- Purpose: to carry a tilting rotor's thrust from its nacelle into the wing of a drone.
- Datum: the wing spar's axis; distances forward of it.
- Spar: a 20 mm carbon tube that must stay free to slide lengthwise, because the skins swell and it does not.
- Wing: chord 232 mm, leading edge 73 ahead. The skins' outsides lie 18.3 above and 8.5 below the chord plane at most, and the skins are 1.5 thick. The spar's axis is 4.8 above that plane.
- Slot in the upper skin: 16.5 wide, from the leading edge to 20 ahead.
- Nacelle: two halves that close round this part. Inside they are about 56 wide and 47 high at 101 ahead, and 52 by 40 at 75 ahead. Their roof inside, measured square to the nacelle, is 31 above the spar's axis at 101 ahead, 29 at 75 and 25 at 20. The wing's chord plane is pitched 3° to the nacelle, leading edge up.
- Looms run along the wing 34 to 44 ahead. The rotor unit's turn up into the nacelle; the aileron's lead goes on outboard, 34 ahead.
- Load: 60 N upward, 207 ahead.
- Damp, out of the sun.
- 600 a year, two per aircraft.

The thrust makes 60 N × 0.207 m = 12.4 N m at the spar, so the part needs depth and wide bonding faces more than bulk. I make it an I-beam 16 mm wide, with 1.7 mm flanges and a 2 mm web. It just passes the skin's slot, with 0.25 mm a side.

Inside the wing its flanges follow both skins and are bonded to them. Ahead of that it rises through the slot and opens into a collar 26 mm long, which fills the nacelle's section and is bonded to both halves.

The spar passes through a 20.2 mm hole and is not glued, so it can slide. Printing can leave that hole about 0.3 mm small, so each is tried on a length of spar, and reamed if it binds. Solid material round the hole spreads the load. A 9 mm hole in the web lets the aileron's lead through.

The collar, the beam and the curved flanges undercut each other in every direction. PA12 powder printing makes them in one piece without a tool.

The model, in build123d:

```python
"""Nacelle rib. An I-beam that rings the spar, rises through the upper skin and ends in a collar inside the nacelle. It takes the rotor's thrust to the spar and both skins. The origin is the rotor's tilt pivot, 207 ahead of the spar's axis and 1.5 below it; x runs aft and z up."""

import math
from bisect import bisect
from itertools import accumulate
from build123d import *

CUT = Mode.SUBTRACT
BOND = 0.1  # glue line
SEAM = 0.3  # gap between modules
SEAM_DRAFT = math.tan(math.radians(1.5))
NACELLE_ROWS = [(-32, -20, 22, 29, 2.3, 1), (-10, -21, 25, 32, 2.3, 1), (20, -21, 32, 33, 2.3, 1), (50, -20, 35, 33, 2.4, 2), (100, -17, 34, 30, 2.4, 3),
                (145, -8, 31, 26, 2.4, 5), (200, 2, 26, 19, 2.2, 9), (250, 2, 17, 11, 2, 7), (285, 1, 6, 4, 2, 3)]
NACELLE_WALL = 1.4
ROOT, PANEL_JOINT, TIP = 72, 720, 1400
INNER_ROWS = [(ROOT, 377, 641), (PANEL_JOINT, 377, 603)]
OUTER_ROWS = [INNER_ROWS[-1], (950, 378, 576), (1150, 382, 545), (1280, 399, 520), (1350, 425, 507), (1385, 454, 501), (TIP, 481, 497)]
WING_UPPER = 0.078
WING_LOWER = 0.036
TRAILING_LAND = 0.5  # of each skin
WING_WALL = 1.5
SPAR_X, WING_Z, DIHEDRAL, INCIDENCE = 450, 37, 1, 3
FRONT_PIVOT = (243, 612, 51)
NACELLE_RING = (106, 132)
NACELLE_RIB_HALF = 8
NACELLE_SLOT = 430
SPAR_Z = 4.8
SPAR_D = 20
LOOM_X = 412


def bar(x0, x1, y0, y1, z0, z1):
    low = (min(x0, x1), min(y0, y1), min(z0, z1))
    return Solid.make_box(abs(x1 - x0), abs(y1 - y0), abs(z1 - z0), Plane(low))


def rod(d, a, b, d_end=None):
    """A cylinder or cone from point a to point b."""
    run = Vector(b) - Vector(a)
    plane = Plane(a, z_dir=run)
    return Solid.make_cone(d / 2, d_end / 2, run.length, plane) if d_end else Solid.make_cylinder(d / 2, run.length, plane)


def row_at(rows, s):
    """The row at station s, on curves that pass through the given rows and never overshoot them."""
    rates = [[(v - u) / (b[0] - a[0]) for u, v in zip(a, b)] for a, b in zip(rows, rows[1:])]
    slopes = [rates[0], *([2 * p * q / (p + q) if p * q > 0 else 0 for p, q in zip(a, b)] for a, b in zip(rates, rates[1:])), rates[-1]]
    k = min(max(bisect([r[0] for r in rows], s) - 1, 0), len(rows) - 2)
    h = rows[k + 1][0] - rows[k][0]
    t = (s - rows[k][0]) / h
    return [(1 + 2 * t) * (1 - t) ** 2 * a + t * (1 - t) ** 2 * h * p + t * t * (3 - 2 * t) * b + t * t * (t - 1) * h * q
            for a, b, p, q in zip(rows[k], rows[k + 1], slopes[k], slopes[k + 1])]


def stations(rows, a, b, step):
    """Stations from a to b: the rows' own, and more where those lie over a step apart."""
    given = [a, *(r[0] for r in rows if a + 2 < r[0] < b - 2), b]
    return [p + (q - p) * i / n for p, q in zip(given, given[1:]) for n in [math.ceil((q - p) / step)] for i in range(n)] + [b]


def inset_row(rows, x, wall):
    row, before, after = (row_at(rows, x + d) for d in (0, -0.5, 0.5))
    for i, sign in ((1, 1), (2, -1), (3, -1)):
        row[i] += sign * wall * math.hypot(1, after[i] - before[i])
    return row


def oval(x, z0, z1, half, n, mid, lean, side=1):
    """One side of a section, from the keel to the crown. It leans away from the centre plane, for draft."""
    fine = []
    for k in range(-200, 201):
        t = k * math.pi / 400
        y, rise = half * abs(math.cos(t)) ** (2 / n) * (abs(k) < 200), abs(math.sin(t)) ** (2 / n)
        high = z1 - mid - lean * y if k > 0 else z0 - mid + lean * y
        fine.append(Vector(x, side * y, mid + high * rise))
    run = [0, *accumulate((b - a).length for a, b in zip(fine, fine[1:]))]
    spots = [(bisect(run, s := run[-1] * k / 14) - 1, s) for k in range(1, 14)]
    points = [fine[0], *(fine[i] + (fine[i + 1] - fine[i]) * ((s - run[i]) / (run[i + 1] - run[i])) for i, s in spots), fine[-1]]
    ways = [Vector(0, side * sign, lean) * (run[-1] / 14) for sign in (1, -1)]
    return Edge.make_spline(points, ways, parameters=list(range(15)), scale=False)


def hull(rows, wall=0.0, a=None, b=None, half=False, lean=0.0, step=35):
    """A smooth body through rows from x = a to b, less a wall. half: its right side only, which as a room reaches 1 past the centre plane."""
    wires = []
    for x in stations(rows, rows[0][0] if a is None else a, rows[-1][0] if b is None else b, step):
        row = inset_row(rows, x, wall)
        keel, crown, past = Vector(x, 0, row[1]), Vector(x, 0, row[2]), Vector(0, -1, 0)
        if half:
            rest = Wire.make_polygon([crown, crown + past, keel + past, keel] if wall else [crown, keel], close=False).edges()
        else:
            rest = [oval(*row, lean, -1)]
        wires.append(Wire([oval(*row, lean), *rest]))
    return Solid.make_loft(wires)


def nacelle(wall=0.0, a=None, b=None, half=False):
    return hull(NACELLE_ROWS, wall, a, b, half, SEAM_DRAFT, 20)


def foil_height(x, le, te, high, wall=0.0):
    """Height of one face of a four-digit aerofoil over its chord line; with a wall, of the room under it."""
    if wall:
        turns = [k * math.pi / 60 for k in range(-30, 31)]
        return min(foil_height(x + wall * math.sin(t), le, te, high) - wall * math.cos(t) for t in turns)
    u = max(x - le, 0) / (te - le)
    return 10 * high * (0.2969 * u ** 0.5 - 0.126 * u - 0.3516 * u ** 2 + 0.2843 * u ** 3 - 0.1036 * u ** 4) + TRAILING_LAND * u


def foil_points(le, te, high, wall, start, end):
    return [(x := start + (end - start) * (k / 14) ** 2, foil_height(x, le, te, high, wall)) for k in range(15)]


def outline(curves, place, extra=()):
    """A closed section: splines through each list of points, joined by straight lines by way of the extra points."""
    lists = [[Vector(place(*p)) for p in points] for points in curves]
    edges = [Edge.make_spline(points, parameters=list(range(len(points)))) for points in lists]
    ends = [lists[-1][-1], *(Vector(place(*p)) for p in extra), lists[0][0]]
    pairs = [(a[-1], b[0]) for a, b in zip(lists, lists[1:])] + list(zip(ends, ends[1:]))
    return Wire(edges + [Edge.make_line(a, b) for a, b in pairs if (a - b).length > 1e-6])


def whole_foil(le, te, upper, lower, wall, place, end=1.0):
    """Both faces of a section, less a wall (or grown, if that is negative), as far as a share of the chord."""
    if wall < 0:
        le, te, upper, lower, wall = le + wall, te - wall / 2, upper - wall, lower - wall, 0
    span = (le + wall + 1.5 * bool(wall), le + (te - le) * end)
    return outline([foil_points(le, te, upper, wall, *span), [(x, -h) for x, h in foil_points(le, te, lower, wall, *span)][::-1]], place)


def wing_row(y):
    return row_at(INNER_ROWS if y <= PANEL_JOINT else OUTER_ROWS, y)[1:]


def wing_section(y, wall=0.0, end=1.0, like=None):
    le, te = wing_row(like or y)
    return whole_foil(le, te, WING_UPPER * (te - le), WING_LOWER * (te - le), wall, lambda x, h: (x, y, h), end)


def dihedral_frame(side):
    return Pos(0, 0, WING_Z) * Rot(side * DIHEDRAL, 0, 0)


def wing_frame(side):
    """The chord plane of the right (1) or left wing."""
    return dihedral_frame(side) * Pos(SPAR_X, 0, 0) * Rot(0, INCIDENCE, 0) * Pos(-SPAR_X, 0, 0)


def nacelle_frame(side):
    x, y, z = FRONT_PIVOT
    return dihedral_frame(side) * Pos(x, side * y, z - WING_Z - y * math.sin(math.radians(DIHEDRAL)))


def spanwise(d, x, z, y0, y1, d_end=None):
    return rod(d, (x, y0, z), (x, y1, z), d_end)


NACELLE_WING = nacelle_frame(1).inverse() * wing_frame(1)  # the chord plane, about the front pivot


def wing_plug(a, b, inset, end, like=None):
    """What fits between the skins from y = a to b, less an inset, as far as a share of the chord."""
    return Solid.make_loft([wing_section(y, WING_WALL + BOND + inset, end, like) for y in (a, b)], True)


y, half, (x0, x1), lining = FRONT_PIVOT[1], NACELLE_RIB_HALF, NACELLE_RING, NACELLE_WALL + BOND
le, flange = wing_row(y)[0], 1.7
in_wing = lambda inset, more, end: NACELLE_WING * wing_plug(y - half - more, y + half + more, inset, end, y + half)
under = lambda x, z: NACELLE_WING * bar(x, 600, y - 40, y + 40, -40, z)
behind = lambda x: NACELLE_WING * bar(x, 600, y - 40, y + 40, -40, 60)
outside, inside = nacelle(lining, x0, 200), nacelle(lining + flange, x0, 200)
slab = bar(x0, 200, -half, half, -40, 60)
spine = (outside & slab).cut(under(le - SEAM, BOND), behind(NACELLE_SLOT - SEAM))
hollow = (inside & bar(x0, 200, -40, 40, -40, 60)).cut(under(le - SEAM - flange, flange + BOND) & slab, behind(NACELLE_SLOT - SEAM - flange))
keep = [bar(0, 300, -1, 1, -40, 60), NACELLE_WING * bar(SPAR_X - SPAR_D / 2 - flange, SPAR_X + SPAR_D / 2 + flange, y - 40, y + 40, -40, 60)]
with BuildPart() as part:
    add([spine, outside & bar(x0, x1, -40, 40, -40, 60), in_wing(0, 0, 0.42)])
    add(hollow.cut(*keep), mode=CUT)
    add(in_wing(flange, 1, 0.44).cut(*keep), mode=CUT)
    add([NACELLE_WING * spanwise(d, x, SPAR_Z, y - 20, y + 20) for d, x in ((SPAR_D + 0.2, SPAR_X), (9, LOOM_X + 4))], mode=CUT)

result = part.part
```
